- Closes the upper front of a laser head's optics room. No light may leave and no dust may enter.
- Datum: middle of the housing's top edge; depths run down from it.
- The housing is 116 mm wide. Its room is 92 mm wide and begins at 14 mm.
- M3 threads, 8 mm deep: at 7 mm depth, in the middle and at ±50; at 52 and 98 mm depth, at ±52.
- The lower front cover is fitted afterwards. Its top edge lies at 114 mm. Behind that edge is a pocket 3 mm deep and 114.6 mm wide, which ends at 122.3 mm.
- Recesses in the face, 1.5 mm deep and centred 36 mm left of the middle, mark the places of two indicators (12 x 21 mm, from 43 and from 67 mm depth) and a lamp (4.5 mm, at 36 mm depth). None of these is fitted or wired.
- The head rides on a robot's wrist, so weight counts. Heat and fume from hardening reach it.
- 100 a year.

What decides this flat lid is its lower edge, where no screws are given. The lid therefore runs on 8 mm into the pocket behind the lower cover, which holds it down. The overlap also means that stray light meets metal and not a straight gap. Dust is kept out by face sealant, in which the lid is bedded all round and in the pocket.

The pocket sets the thickness at 3 mm. Width and height are 114 x 121 mm, which leaves 1 mm to the housing's edges, and the corners have a 4 mm radius.

The material is 5052 aluminium sheet: light, opaque to the laser, and cut by laser without tools. Seven 3.4 mm holes take M3 screws. Two recesses of 12 x 21 mm and one of 4.5 mm are milled 1.5 mm deep into the face, so half the thickness stays and the lid remains closed. It is tumbled and powder coated.

The pocket has no room for that coat on a full 3 mm. With 0.06 to 0.08 mm on each side a plain lid is 3.12 to 3.16 mm thick, so the lower cover would stand off the housing by up to 0.16 mm and leave a slit for light. The lowest 9 mm of the face are therefore milled down by 0.3 mm, along with the recesses: 8 mm for the pocket, and 1 mm to clear the lower cover's edge. Coated, the lid is 2.82 to 2.86 mm thick there, and the sealant fills the 0.14 to 0.18 mm that are left.

The model, in build123d:

```python
"""Upper cover.

The lid's back lies on Z = 0. X runs across from the housing's middle and Y runs up; the housing's top edge, from which the brief
counts depths, is at Y = 170. Only the threads (UPPER_TAPS) are given in the head's own axes: X forward, Y across, Z up.
"""

import math
from typing import NamedTuple
from build123d import *

X, Y, Z = Vector(1, 0, 0), Vector(0, 1, 0), Vector(0, 0, 1)
PITCH = {3: 0.5, 4: 0.7, 5: 0.8, 6: 1, 8: 1.25, 10: 1.5, 12: 1.75, 16: 2}  # ISO 261, coarse


class Holes(NamedTuple):
    """A pattern of like holes: their mouths, and the way out of the metal."""
    name: str
    at: list
    up: Vector
    d: float
    depth: float
    kind: str = "drill"  # drill, tap or ream
    blind: bool = False
    sink: float = 0  # countersink diameter
    fine: float = 0  # the pitch of a fine thread

    @property
    def pitch(self):
        return (self.fine or PITCH[self.d]) if self.kind == "tap" else 0

    @property
    def drill(self):
        return self.d - ((0.25 if self.d > 13 else 0.2) if self.kind == "ream" else self.pitch)

    @property
    def drilled(self):
        """Depth of the drill's full diameter."""
        return self.depth + self.blind * (1 if self.kind == "ream" else 2 * self.pitch)


class Cut(NamedTuple):
    """A milled face, seat or pocket: all above its floor goes. cored: how far in from its rim there is metal to remove."""
    name: str
    floor: Sketch
    up: Vector
    height: float
    cored: float = 0
    lead: float = 0  # depth of a round seat's lead-in
    stock: float = 0  # what another cut takes off above its mouth

    @property
    def mouth(self):
        """Middle and radius of a round seat, where it meets the finished face."""
        rim = self.floor.edges()[0]
        return rim.arc_center + self.up * (self.height - self.stock), rim.radius


def facing(at, up):
    across = Y if abs(up.X) > 0.9 else X
    return Plane(origin=at, x_dir=across - up * across.dot(up), z_dir=up)


def stand(at, up, turn=0):
    """The place of a round piece whose own Z points along up."""
    return Location(facing(at, up)) * Rot(0, 0, turn)


def shifted(points, by):
    return [Vector(p) + by for p in points]


def level(z):
    return Plane.XY.offset(z)


def front(x):
    """The plane at that X, for outlines in Y and Z."""
    return Plane.YZ.offset(x)


def outline(corners, plane=Plane.XY, grow=0):
    """A sketch through corners (u, v, radius), counter-clockwise; grow moves its edges outward."""
    points, runs = [Vector(c[0], c[1]) for c in corners], []
    for k, corner in enumerate(points):
        a, b = (corner - points[k - 1]).normalized(), (points[(k + 1) % len(points)] - corner).normalized()
        turn = math.atan2(a.cross(b).Z, a.dot(b))
        out, left = (a + b).normalized().cross(Z), math.copysign(1, turn)
        corner, r = corner + out * grow / math.cos(turn / 2), max(corners[k][2] + left * grow, 0) * bool(corners[k][2])
        leg = r * abs(math.tan(turn / 2))
        runs.append([corner - a * leg, corner - out * left * r * (1 / math.cos(turn / 2) - 1), corner + b * leg] if r else [corner])
    with BuildSketch(plane) as sketch:
        with BuildLine():
            for run, following in zip(runs, runs[1:] + runs[:1]):
                if len(run) > 1:
                    ThreePointArc(*run)
                if (following[0] - run[-1]).length > 1e-6:
                    Line(run[-1], following[0])
        make_face()
    return sketch.sketch


def box(u0, u1, v0, v1, radius=0):
    return [(u0, v0, radius), (u1, v0, radius), (u1, v1, radius), (u0, v1, radius)]


def disc(at, up, d):
    with BuildSketch(facing(at, up)) as sketch:
        Circle(d / 2)
    return sketch.sketch


def seat(name, at, up, d, height, core=0, lead=0, stock=0):
    return Cut(name, disc(at, up, d), up, height, core and (d - core) / 2, lead, stock)


def tapped(name, at, up, size, depth, blind=True, fine=0):
    return Holes(name, at, up, size, depth, "tap", blind, fine=fine)


def passing(name, at, up, size, depth, sunk=False):
    """Clearance holes to ISO 273, countersunk for ISO 10642 if sunk."""
    return Holes(name, at, up, {3: 3.4, 4: 4.5, 5: 5.5, 6: 6.6, 8: 9, 10: 11, 12: 13.5, 16: 18}[size], depth, sink=sunk * round(2.24 * size + 0.05, 1))


LEAD_ANGLE = 30
SHEET = 3
HEAD_FRONT = 150
HEAD_TOP = 170
HEAD_STEP = 56
COVER_LAP = 8
COAT_ROOM = 0.3  # comes off the lap's face, so that the coated lid fits the pocket
UPPER_COVER = box(-57, 57, HEAD_STEP - COVER_LAP, HEAD_TOP - 1, 4)
UPPER_TAPS = tapped("upper cover", [(HEAD_FRONT, y, z) for y, z in ((-52, 72), (52, 72), (-52, 118), (52, 118), (-50, 163), (0, 163), (50, 163))], X, 3, 8)
UPPER_WORK = [Cut("indicator recess", outline(box(-42, -30, z, z + 21, 2.5), level(SHEET - 1.5)), Z, 1.5) for z in (82, 106)] + [
    seat("lamp recess", (-36, 134, SHEET - 1.5), Z, 4.5, 1.5),
    Cut("lap", outline(box(-62, 62, HEAD_STEP - COVER_LAP - 5, HEAD_STEP + 1, 4), level(SHEET - COAT_ROOM)), Z, COAT_ROOM)]


def spin(points, plane=Plane.XY, mode=Mode.ADD):
    """Revolves corners (r, z) or (r, z, radius) about the plane's normal."""
    section = Plane(plane.origin, plane.x_dir, -plane.y_dir)
    revolve(outline([(*p, 0)[:3] for p in points], section), Axis(plane.origin, plane.z_dir), mode=mode)


def machined(*features):
    for f in features:
        if isinstance(f, Cut):
            extrude(f.floor, f.height, dir=f.up, mode=Mode.SUBTRACT)
            if f.lead:
                (at, r), slope = f.mouth, math.tan(math.radians(LEAD_ANGLE))
                spin([(0, -f.lead - 1), (r - slope, -f.lead - 1), (r + f.lead * slope, 0), (0, 0)], facing(at, f.up), Mode.SUBTRACT)
            continue
        r, core = f.d / 2, f.drill / 2
        mouth = [(f.sink / 2, 0), (r, r - f.sink / 2)] if f.sink else [(r, 0)]
        point = [(core, -f.depth), (core, -f.drilled)] * (f.blind and core < r) + [(0, -f.drilled - f.blind * core * math.tan(math.radians(31)))]
        tool = Solid.revolve(Face(Wire.make_polygon([(u, 0, v) for u, v in [(0, 0), *mouth, (r, -f.depth), *point]])), 360, Axis.Z)
        add([tool.moved(stand(p, f.up)) for p in f.at], mode=Mode.SUBTRACT)


def cleared(taps, thick, sunk=False):
    """The clearance holes of a piece that lies on these tapped holes."""
    return passing(taps.name, shifted(taps.at, taps.up * thick), taps.up, taps.d, thick, sunk)


def pierced(spots, d, plane=Plane.XY, thick=10):
    with BuildSketch(plane) as holes:
        with Locations(*[tuple(p)[:2] for p in spots]):
            Circle(d / 2)
    extrude(holes.sketch, thick, mode=Mode.SUBTRACT)


def pierced_for(taps, plane):
    """Clearance holes in a sheet that lies in that plane over these tapped holes."""
    pierced([plane.to_local_coords(Vector(p)) for p in taps.at], cleared(taps, 0).d)


with BuildPart() as cover:
    extrude(outline(UPPER_COVER), SHEET)
    pierced_for(UPPER_TAPS, front(0))
    machined(*UPPER_WORK)

result = cover.part
```
